Behind a clock's dial, a small brass pinion with its wheel turns once in three hours and carries the motion from the minute hand to the hour hand. It needs a fixed axle. The pinion has a 2.5 mm bore, is 3.4 mm long, and must stay on the axle with a little end play. The axle is held in a 1.8 mm hole in a 1.5 mm brass plate, and the pinion runs on the plate's inner side. Another wheel turns 5.5 mm behind that side, and its edge comes within 2.6 mm of the axle's centre line. If somebody pushes the hour hand with 50 N·mm, about 4.5 N reaches the pinion, 1.25 mm from the plate. 20,000 a year.

A headed pin riveted into the plate does the whole job in one piece: its own head keeps the pinion on, and no clip or screw is needed.

The running part is 2.4 mm in diameter, 0.1 mm under the bore, and 3.8 mm long, which leaves the pinion 0.4 mm of end play. The head is 4.5 mm across and 0.8 mm thick. It ends 4.6 mm from the plate, so the wheel behind clears it by 0.9 mm.

A 1.7 mm shank passes through the plate and is spread into a domed head, 2.8 mm across, on the far side. The step from 2.4 to 1.7 mm seats against the plate and keeps the stud square. The push on the hour hand bends the shank by less than 10 N·mm, about 20 MPa.

I head it from soft C10C wire, which spreads without cracking. The pinion has to be on the stud before it is riveted.

The model, in CadQuery:

```python
"""Minute stud."""

import math

import cadquery as cq

PLATE = 1.5
STUD_HOLE = 1.8
PLAY = 0.1
SECOND_D = 2.5
MINUTE_STUD = (-4.6, [(4.5, 0.8), (SECOND_D - PLAY, 3.8), (STUD_HOLE - PLAY, PLATE)]), (2.8, 0.6)


def profile(turned, edge=0.15):
    """The outline (radius, z) of a stepped piece, its lower end chamfered."""
    z, steps = turned
    r0 = steps[0][0] / 2
    points = [(r0 - edge, z), (r0, z + edge)]
    for k, (d, length) in enumerate(steps):
        if k:
            points.append((d / 2, z))
        z += length
        points.append((d / 2, z))
    return points


def riveted(turned, head):
    d, height = head
    top = turned[0] + sum(length for _, length in turned[1])
    # the domed head: its radius, and the angle from the axis to the middle of its arc
    dome = ((d / 2) ** 2 + height**2) / (2 * height)
    half = math.atan2(height, d / 2)
    middle = (dome * math.sin(half), top + height - dome * (1 - math.cos(half)))
    return (
        cq.Workplane("XZ")
        .polyline([(0, turned[0]), *profile(turned), (d / 2, top)])
        .threePointArc(middle, (0, top + height))
        .close()
        .revolve(360, (0, 0, 0), (0, 1, 0))
    )


result = riveted(*MINUTE_STUD)
```
